The battery of a robotic mower sits in a pocket that opens downward, closed by a hatch. One soft part between them must keep splashes out and stop the pack from rattling.

Datum: the pocket's centre, at its rim.
- Pocket: 98 × 72 mm, with a finger recess 26 mm wide and 13 mm deep in the middle of each short end.
- The hatch's inner floor lies 2 mm below the rim.
- The pack, 96 × 70 mm, ends 0.4 mm above the rim.
- Hatch bosses, 7 mm across, stand at (±57,±28) and (0,±44).
- It stays on the hatch when that is taken off.
- Splash and damp, opened now and then.
- 20,000 a year.

One sheet can do both jobs if it covers the whole pocket instead of just framing it. I use soft self-adhesive EPDM foam with closed cells, cut to shape on a steel-rule die and stuck to the hatch. Open cells would soak up the splashes and pass them on to the pack.

It is 3 mm thick. Over the rim it is squeezed to 2 mm, by a third of its thickness, which closes small unevenness in the moulded faces. Under the pack the gap is 2.4 mm, so the foam is still squeezed by 0.6 mm, a fifth, and holds the battery up. That does load the hatch: soft closed-cell EPDM pushes back with some 10 to 25 kPa at a fifth, which makes 70 to 170 N over the pack's 67 cm². The band over the rim adds 30 to 80 N, so each of the six screws holds some 40 N at most, which is easy for it. But the hatch bows a little between them. Still to be tried on the first hatches: chalk the rim, screw the hatch on with the pack in, and see that the chalk marks the foam all round.

The outline follows the pocket, finger recesses included, 4 mm larger all round. That is the width of the sealing band. It can't be much wider, since the hatch's bosses are only 0.5 mm away.

The model, in OpenSCAD:

```openscad
// Hatch pad. Seals the pocket's rim and presses the battery home.
// z = 0 is its glued face, on the hatch's floor, 2 mm below the rim; z points up into the pocket.

$fn = 96;

BAY = [98, 72];
SCALLOP_W = 26;  // room for a finger at each end of the pack
SCALLOP_L = 13;
FOAM_T = 3;
PAD_LAP = 4;

module rounded_rect(size, r) {
    offset(r = r)
        square([size[0] - 2 * r, size[1] - 2 * r], center = true);
}

// The battery's pocket with its two scallops.
module bay_outline(grow) {
    inner_r = 2;  // where the scallops meet the pocket
    offset(r = -inner_r) offset(delta = inner_r)
        union() {
            rounded_rect([BAY[0] + 2 * grow, BAY[1] + 2 * grow], 4 + grow);
            rounded_rect([BAY[0] + 2 * SCALLOP_L + 2 * grow, SCALLOP_W + 2 * grow], 5 + grow);
        }
}

linear_extrude(height = FOAM_T)
    bay_outline(PAD_LAP);
```
